Subject: output shaft, window robot track drive.

It carries a plastic gear and a plastic belt pulley, and turns both together. Measure along it from the inner bush's inward-facing end. Two bronze bushes, 4 mm bore and 4 mm long, stand at 0 to 4 mm and 43.8 to 47.8 mm. The gear's hub fills 4.2 to 19.6 mm and the pulley 24.1 to 43.5 mm; their bores will be made to suit your shaft, up to 7 mm. The shaft itself must keep the bushes from walking out of their seats.

Running torque is 0.3 N m, with peaks of 0.8 N m at 43 rpm. At that peak the gear pushes sideways with 67 N and the track with 56 N. During assembly the shaft slides through the gear into the inner bush, and the pulley then slides on from the outer end. Spray reaches the outer end. We build 100,000 a year.

Plastic hubs decide the size here more than the steel does. The body is 6 mm in diameter with one flat, 2.3 mm from the axis, along its whole length; gear and pulley slide on and are driven without keys or pins. The flat is 3.9 mm wide, which spreads the torque on the plastic.

The shaft itself sees roughly 75 MPa, so free-cutting stainless steel 303 is ample, and it does not rust in the spray. It is sawn from bright bar, the flat is milled, and only the ends are turned.

Those ends are journals of 3.96 mm, for 0.04 mm of play in the bushes, and 3.8 mm long. The body between them is 39.4 mm long. Its shoulders stand 0.2 mm from each bush, so they keep the bushes in and still let the shaft turn freely. Chamfers lead the journals in.

The part in FreeCAD (millimetres):

```python
"""Drive shaft. Z = 0 is its inner shoulder, at 4.2 mm in the brief's measure, and Z runs toward the outer bush."""

import FreeCAD as App
import Part
from FreeCAD import Vector

PLATE_FACE = 107
END_PLAY = 0.2
SHAFT_D = 6
SHAFT_FLAT = 2.3
JOURNAL = 3.96
JOURNAL_LENGTH = 3.8
BUSH_LENGTH = 4
BUSH_Z = 63.2
SHAFT_Z = BUSH_Z + BUSH_LENGTH + END_PLAY
SHAFT_BODY = PLATE_FACE - END_PLAY - SHAFT_Z


def spin(points):
    """Revolves a profile of (radius, z) points about Z."""
    corners = [Vector(x, 0, z) for x, z in points]
    profile = Part.Face(Part.makePolygon(corners + corners[:1]))
    return profile.revolve(Vector(0, 0, 0), Vector(0, 0, 1), 360)


end, r = SHAFT_BODY + JOURNAL_LENGTH, JOURNAL / 2
half = [(0, -JOURNAL_LENGTH), (r - 0.4, -JOURNAL_LENGTH), (r, 0.4 - JOURNAL_LENGTH), (r, 0), (SHAFT_D / 2 - 0.3, 0), (SHAFT_D / 2, 0.3)]
shaft = spin(half + [(x, SHAFT_BODY - z) for x, z in half[::-1]])
shaft = shaft.cut(Part.makeBox(2 * SHAFT_D, SHAFT_D - SHAFT_FLAT, end, Vector(-SHAFT_D, SHAFT_FLAT, 0)))

result = shaft.removeSplitter()
Part.show(result)
```
